Each side of a robot's forearm has a plastic cover, and this part seals it to the casting's 11 mm rim against dust. From the centre of the rounded nose, the rim's outer edge is an arc of radius 52 that runs into straight sides, 46 mm from the axis at the back edge 228 mm behind, with corners of radius 30; M4 screws stand at (47.5, 0), (-10, ±47), (-100, ±45) and (-190, ±42.5). The cover touches the rim with a lip 1.5 mm wide at the outer edge and with a 7 mm foot round each screw, and leaves a gap of 1.4 mm under the rest of its wall, to 3.45 mm from that edge, and under a 12.7 mm boss round each foot, but is hollow further in; 200 are needed a year.

The covers come off for service and the screws are few, so the seal must be soft and spring back. I use closed-cell EPDM foam, 2 mm thick. The 1.4 mm gap squeezes it by 30 %, and since lip and feet stop on metal, nobody can crush it by overtightening.

The ring follows the rim. Its outer edge lies 0.2 mm inside the cover's lip and its inner edge is flush with the rim's, which makes a band 9.3 mm wide. Between the screws the cover's wall squeezes only the outer 1.75 mm of it, which is enough against dust; the rest lies free, and keeps the ring from being a limp string. Round each foot I cut a 7.4 mm circle. The screws stand so near the edge that these circles break out and become notches. That does no harm: an unbroken strip, 2.5 mm wide or more, runs inside every screw and is squeezed under its boss, so dust that comes in at a screw hole stays outside the seal.

A laser cuts the outline from sheet, and 200 a year don't pay for a die.

The model, in build123d:

```python
"""Forearm gasket. The nose's centre lies at x = 700, and z = 0 bears on the rim."""

from build123d import *

FOREARM = 700
FORK_R = 52
CHEEK_BACK, CHEEK_H, CHEEK_RIM = 472, 46, 11
COVER_SCREWS = [(FOREARM + FORK_R - 4.5, 0), *[(x, side * z) for x, z in ((FOREARM - 10, 47), (600, 45), (510, 42.5)) for side in (1, -1)]]
COVER_LIP = 1.5
COVER_FOOT = 7
GASKET_T = 2


def cheek_outline(inset=0.0):
    """The outline of the casting's flat side, drawn in all round by the inset."""
    r, high = FORK_R - inset, CHEEK_H - inset
    with BuildSketch(mode=Mode.PRIVATE) as sketch:
        with BuildLine():
            nose = CenterArc((FOREARM, 0), r, -92, 184)
            Polyline(nose @ 1, (CHEEK_BACK + inset, high), (CHEEK_BACK + inset, -high), nose @ 0)
        make_face()
        fillet(sketch.vertices().group_by(Axis.X)[0], 30 - inset)
    return sketch.face()


with BuildPart() as part:
    with BuildSketch():
        add(cheek_outline(COVER_LIP + 0.2))
        add(cheek_outline(CHEEK_RIM), mode=Mode.SUBTRACT)
        with Locations(COVER_SCREWS):
            Circle(COVER_FOOT / 2 + 0.2, mode=Mode.SUBTRACT)
    extrude(amount=GASKET_T)

result = part.part
```
